- Hangs a spring-applied brake under a small servo motor, below the motor's belt pulley.
- Needed: 3,000 a year, two in each robot.
- Datum: motor axis, z = 0 at the ends of three M4 hexagon posts on a Ø70 circle, at −90°, 0° and 90°. The belt leaves at about 215° on one motor and 155° on the other.
- Brake: Ø56, 13 high, 165 g, with three M3 screws on a Ø48 circle at 60°, 180° and 300°. It needs a flat seat.
- The motor's 8 mm shaft passes through to a 14 mm square hub inside the brake.
- The arm's floor lies 18 beyond z = 0.
- A second brake stands 62 away, at 135° or −135°.
- Torque: 1 N m, 1.35 at the strongest. Dry indoor air.

Height decides the thickness. Of the 18 mm down to the floor the brake takes 13. A 3 mm plate leaves 2 mm free and still gives the M3 screws six turns of thread. Steel suits such short threads, and S235 sheet is flat enough for the brake's seat. It is laser-cut, tapped in a jig and zinc plated.

The load is slight: 1.35 N m on three screws at 24 mm radius is 19 N each.

The plate is a disc of 58 mm, just larger than the brake, with three ears 10 wide that reach out to the posts. The side towards the belt has no ear. Disc and ears stay within 30 mm of the axis in the direction of the second brake, where half the distance is 31. A 12 mm hole gives the shaft 2 mm all round but is smaller than the hub, which therefore stays on the brake's side.

The part in CadQuery (millimetres):

```python
"""Brake plate."""

import math
import cadquery as cq

CLEAR = {3: 3.4, 4: 4.5, 5: 5.5, 6: 6.6, 8: 9.0}  # ISO 273 medium


def ring(diameter, count, start=0):
    """Points evenly spaced on a circle."""
    return [polar(diameter / 2, start + 360 * k / count) for k in range(count)]


def polar(radius, angle):
    return radius * math.cos(math.radians(angle)), radius * math.sin(math.radians(angle))


HAND_MOTOR_CIRCLE = 70
BRAKE_D = 56
BRAKE_SCREWS = ring(48, 3, 60)
BRAKE_PLATE_T = 3
BRAKE_PLATE_BORE = 12
BRAKE_EARS = [polar(HAND_MOTOR_CIRCLE / 2, a) for a in (-90, 0, 90)]


def on_rim(edge):
    centre = edge.Center()
    return abs(math.hypot(centre.x, centre.y) - BRAKE_D / 2 - 1) < 0.01


plate = (
    cq.Workplane("XY")
    .circle(BRAKE_D / 2 + 1)
    .extrude(BRAKE_PLATE_T)
    .polarArray(HAND_MOTOR_CIRCLE / 2 - 12 / 2, -90, 180, 3)
    .slot2D(12 + 10, 10)
    .extrude(BRAKE_PLATE_T)
    .edges("|Z")
    .filter(on_rim)
    .fillet(2)
)

plate = (
    plate.faces(">Z")
    .workplane(origin=(0, 0, 0))
    .hole(BRAKE_PLATE_BORE)
    .pushPoints(BRAKE_EARS)
    .hole(CLEAR[4])
    .pushPoints(BRAKE_SCREWS)
    .hole(3)
)

result = plate
```
